- Encloses the valves of two hand controls under a sloping handlebar, 22 mm in diameter.
- Datum: the bar's axis, seen by the operator. The box's top touches the bar's underside.
- Fixing: a steel tab beside the bar, 9 to 23 mm to the right, with two M4 threads 22 mm apart along the bar, 16.2 mm to the right. Screws come from below. The hand grip starts 24.5 mm nearer the operator than the middle between the threads, and stands out below the bar.
- Controls, in the top on either side: a double key, 26 x 45 mm, and a round button, 29 mm. Both need 22.5 mm holes; their valves hang 31 mm below.
- A flanged lid closes the end toward the column. M3 screws hold it on both sides, 6.5 mm from that end, 8 and 37 mm below the top.
- A label on the left shares those screws and has two more, 33 mm nearer the operator.
- Acid mist, gloved hands; 20 a year.

The controls set the width. From left to right come the 26 mm key housing, the 22 mm bar, the 14 mm tab and the 29 mm button. That makes the box 100 mm wide and puts its middle 7 mm right of the bar. It is 47 mm long, just over the 45 mm keys, and 68 mm high, so tubes can turn below the valves.

I laser-cut it from 1.5 mm stainless 304 and fold six walls up from the operator's end. Unpainted, it bears light acid mist if it is wiped clean, but battery acid left to dry on it will etch it. The seams, measured inside, are 0.3 mm at the two top corners and 0.4 mm at the four bevel corners. The lower corners are bevelled by 12 mm.

The M4 screws are driven from inside, so two 9 mm holes in the floor let screw and driver through. The lid's screws pass through 3.6 mm holes. The label's other two go into clinch nuts, as 1.5 mm sheet is too thin for a useful thread.

The part in FreeCAD (millimetres):

```python
"""Button box.

The origin is the middle of the operator's end, on its outer face: 7 mm right of the bar's axis and 45 mm below it, square to the bar.
x runs to the operator's left, y up, and z along the bar toward the column.
"""

import math
import FreeCAD as App
import Part
from FreeCAD import Vector

X, Y, Z = Vector(1, 0, 0), Vector(0, 1, 0), Vector(0, 0, 1)
SIDES = (-1, 1)

sheet = 1.5  # stainless covers; the inside bend radius is one thickness
bend = 2 * sheet  # outside bend radius
seam = 0.2  # each flap stops so far short of the corner where the inner faces would meet
clearance_hole = {3: 3.4, 4: 4.5, 5: 5.5, 6: 6.6, 8: 9, 12: 12.5}
cover_hole, clinch_d = 3.6, 4.2  # M3 across a bend, and the seat of its clinch nut
bar_d = 22
box_w, box_h, box_l, box_bevel, box_x = 100, 68, 47, 12, 7
button_x, panel_hole = 32, 22.5  # IEC 60947-5-1
label_t = 1.5
access_d = 9
tab_w = 14
tab_t = 5
tab_pitch = 22
tab_x = math.sqrt(tab_t * (bar_d - tab_t)) + tab_w / 2
label_screws = [Vector(box_w / 2 + label_t, 6 + u, box_l / 2 + 1 + v) for v in (16, -17) for u in (-9, 20)]  # the first two also hold the lid
box_lid_screws = [p - X * (box_w + label_t) for p in label_screws[:2]]
box_screws = [Vector(box_x - tab_x, box_h / 2 - sheet, box_l / 2 + s * tab_pitch / 2) for s in SIDES]
box_access = [p - Y * (box_h - sheet) for p in box_screws]
rocker_at = Vector(button_x, box_h / 2, box_l / 2)
green_at = Vector(-button_x, box_h / 2, box_l / 2 - 4)


def holes(seats, d, depth, direction):
    """Holes that go in from each seat."""
    return [Part.makeCylinder(d / 2, depth, p, direction) for p in seats]


def flap(start, end, height, t=sheet, wider=(0, 0)):
    """Folds a flap up from an edge of a base that lies on z = 0, to the left of start-end; wider closes the corners beside it."""
    length = (end - start).Length
    along = (end - start) * (1 / length)
    out = along.cross(Z)

    def at(u, h):
        return start + out * u + Z * h

    c = math.sqrt(0.5)
    knee = Part.Wire([
        Part.Arc(at(0, 0), at(2 * t * c, 2 * t * (1 - c)), at(2 * t, 2 * t)).toShape(),
        Part.LineSegment(at(2 * t, 2 * t), at(t, 2 * t)).toShape(),
        Part.Arc(at(t, 2 * t), at(t * c, 2 * t - t * c), at(0, t)).toShape(),
        Part.LineSegment(at(0, t), at(0, 0)).toShape(),
    ])
    leg = Part.makePolygon([at(t, 2 * t), at(2 * t, 2 * t), at(2 * t, height), at(t, height), at(t, 2 * t)])
    leg.translate(along * -wider[0])
    return [
        Part.Face(knee).extrude(along * length),
        Part.Face(leg).extrude(along * (length + sum(wider))),
    ]


def box_corners(inset):
    """The button box's end, so far inside its skin."""
    x, y, cut = box_w / 2 - inset, box_h / 2 - inset, box_bevel - inset * (1 - math.tan(math.radians(22.5)))
    return [Vector(*c) for c in [(x, y), (-x, y), (-x, cut - y), (cut - x, -y), (x - cut, -y), (x, cut - y)]]


corners = box_corners(bend)
wider = [sheet - seam] * 2 + [sheet * math.tan(math.radians(22.5)) - seam] * 4
part = Part.Face(Part.makePolygon(corners + corners[:1])).extrude(Z * sheet)
flaps = []
for k in range(6):
    flaps += flap(corners[k - 1], corners[k], box_l, wider=(wider[k - 1], wider[k]))
part = part.fuse(flaps).removeSplitter()

result = part.cut(
    holes([rocker_at, green_at], panel_hole, sheet, -Y)
    + holes(box_screws, clearance_hole[4], sheet, Y)
    + holes(box_access, access_d, sheet, Y)
    + holes(label_screws[:2], cover_hole, 4, -X)
    + holes(box_lid_screws, cover_hole, 4, X)
    + holes(label_screws[2:], clinch_d, 4, -X)
)
Part.show(result)
```
